A robot arm stands on a round base that is open underneath. This part closes the opening and carries a circuit board, which must come out with it. Heights are from the bench, upward.

- The base has a recess Ø146.6 from 0 to 5 mm, then an opening Ø90 from 5 to 16 mm.
- Six M4 threads, 7 mm deep, lie in the recess's seat on a 134 mm circle, the first at 0°.
- The board is Ø88. It stands on four M3 posts on a 76 mm circle, the first at 45°. Their feet are at 10 mm and their studs 5 mm long.
- Seal against the Ø90 bore with a 1.5 mm cord O-ring, IP67.
- Nothing may touch the bench.
- A fitter must be able to get it out without levering, even when the seal sticks.
- 1,000 a year.

The part is round and needs only holes besides, so it is turned from 6061 bar, drilled and anodised; no tool has to be paid for.

The flange is Ø146 and 4.5 mm thick. Its underside stays 0.5 mm above the bench, so the base carries the arm. An M4 countersunk head sinks 2.2 mm into it from below and leaves 2.3 mm of metal above.

A spigot of Ø89.9 rises to 10 mm, where the posts stand. Its groove squeezes the cord from 1.5 to 1.15 mm, or 23 %. All six screws lie outside this seal and need none of their own.

The four post threads are inside the seal, so they are blind: the drill's point ends 7.7 mm down in 9.5 mm of metal.

Two M4 threads go right through the flange at 90° and 270°, midway between screws. Screws run into them press on the base's seat and push the cover out evenly.

CAD program (CadQuery, mm):

```python
"""Base cover. It carries the base board, which comes out downward with it"""

import math
import cadquery as cq

PITCH = {3: 0.5}
CLEARANCE = {4: 4.5}
SUNK_HEAD = 2.24  # ISO 10642: head, in diameters
DRILL_POINT = 140
LEAD_IN = 0.5
TWIST_PLAY = 0.1
GROOVE_DEEP, GROOVE_FROM, GROOVE_TO = 1.15, 1.2, 3.2  # O-ring groove on the spigot
POST_STUD = 5
PILOT = 90
BASE_FLOOR = 10
COVER_D = 146
COVER_SUNK = 0.5
COVER_SEAT = 5
COVER_CIRCLE = 134
COVER_SCREWS = 6
COVER_M = 4
BASE_BOARD_CIRCLE = 76


def tan(angle):
    return math.tan(math.radians(angle))


def drilled_depth(m, thread):
    return thread + 2.5 * PITCH[m]


def tapped_hole(m, thread):
    """A hole down from the origin: m wide to the thread's depth, then as drilled, to the drill's point."""
    core, core_deep = m - PITCH[m], drilled_depth(m, thread)
    return (
        cq.Workplane("XZ")
        .polyline([
            (0, 0), (m / 2, 0), (m / 2, -thread), (core / 2, -thread), (core / 2, -core_deep),
            (0, -core_deep - core / 2 / tan(DRILL_POINT / 2)),
        ])
        .close()
        .revolve(360, (0, 0, 0), (0, 1, 0))
    )


POST_THREAD = POST_STUD + 1


def base_cover_section():
    r, root = (PILOT - TWIST_PLAY) / 2, PILOT / 2 - GROOVE_DEEP
    rim = COVER_D / 2
    return [
        (0, BASE_FLOOR),
        (r - LEAD_IN, BASE_FLOOR), (r, BASE_FLOOR - LEAD_IN),
        (r, COVER_SEAT + GROOVE_TO), (root, COVER_SEAT + GROOVE_TO),
        (root, COVER_SEAT + GROOVE_FROM), (r, COVER_SEAT + GROOVE_FROM),
        (r, COVER_SEAT),
        (rim - LEAD_IN, COVER_SEAT), (rim, COVER_SEAT - LEAD_IN),
        (rim, COVER_SUNK + LEAD_IN), (rim - LEAD_IN, COVER_SUNK),
        (0, COVER_SUNK),
    ]


cover = cq.Workplane("XZ").polyline(base_cover_section()).close().revolve(360, (0, 0, 0), (0, 1, 0))

board_hole = tapped_hole(3, POST_THREAD).val()
board_holes = (
    cq.Workplane("XY", origin=(0, 0, BASE_FLOOR))
    .polarArray(BASE_BOARD_CIRCLE / 2, 45, 360, 4)
    .eachpoint(lambda place: board_hole.moved(place), useLocalCoordinates=True)
)
cover = cover.cut(board_holes)

# Two threads under the base's seat, outside the O-ring: screws run into them push the cover out.
underside = cq.Plane(origin=(0, 0, COVER_SUNK), xDir=(1, 0, 0), normal=(0, 0, -1))
cover = (
    cover.copyWorkplane(cq.Workplane(underside))
    .polarArray(COVER_CIRCLE / 2, 90, 360, 2)
    .hole(COVER_M, COVER_SEAT)
)

# The bottom cover's screws, which go in from below.
cover = (
    cover.copyWorkplane(cq.Workplane(underside))
    .polarArray(COVER_CIRCLE / 2, 0, 360, COVER_SCREWS)
    .cskHole(CLEARANCE[COVER_M], SUNK_HEAD * COVER_M, 90, COVER_SEAT)
)

result = cover
```
